An upright compressed air tank, 1,066.8 mm in outside diameter, needs a support that holds its flat rating plate to the curved wall for the tank's whole life. The plate is stainless, 127 mm wide, 89 mm high and 1.21 mm thick; it is tack welded to the support, and must lie fully backed on a flat face, upright and facing straight out from the tank's axis, with its centre 1,450 mm above the floor. The support bears only the plate's 0.11 kg, but the wall is 7.94 mm pressure vessel steel that may not be drilled, and the tank wall behind the plate must stay open to blasting and paint and must not trap water, as the tank stands in a damp compressor room with oil mist; 500 are needed a year.

Laid straight on the tank, a flat plate 127 mm wide would stand 533.4 − √(533.4² − 63.5²) = 3.8 mm off the wall at its sides. A channel gives it a flat seat instead, and is welded on, so nothing pierces the wall.

- **Material:** mild steel S235, 3.04 mm thick. It welds to the wall, and costs less than vessel steel, which a part that carries no pressure doesn't need.
- **Process:** laser cut, then two brake bends with an inside radius of one thickness. It is painted with the tank.
- **Face:** 150 x 110 mm. Between the bends 137.8 mm is flat, so the plate clears each bend by 5.4 mm.
- **Legs:** 30 mm deep overall, running up the tank. The wall is straight that way, so their ends are cut straight. Their inner edges touch it, and the weld closes the 0.4 mm gap at the outer edges.
- **Open ends:** water runs out below, and the 22 mm behind the face's middle can be blasted and painted from above and below.

The model, in OpenSCAD:

```openscad
// Nameplate bracket. Its face is at z = 0, and its legs point down.
// On the tank, z points straight out from the tank's axis, and y points up.

$fn = 96;

bracket_w = 150;
bracket_h = 110;
bracket_leg = 30;
bracket_t = 3.04;

eps = 0.01;

// Area under the bent sheet, inset from its outer face and open to the depth of the legs
module bend_profile(inset, depth) {
    x = bracket_w / 2 - inset;
    radius = 2 * bracket_t - inset;
    hull() {
        for (side = [1, -1])
            translate([side * (x - radius), -inset - radius])
                circle(r = radius);
        translate([-x, -depth])
            square([2 * x, depth - inset - radius]);
    }
}

module bracket() {
    rotate([90, 0, 0])
        linear_extrude(height = bracket_h, center = true)
            difference() {
                bend_profile(0, bracket_leg);
                bend_profile(bracket_t, bracket_leg + eps);
            }
}

bracket();
```
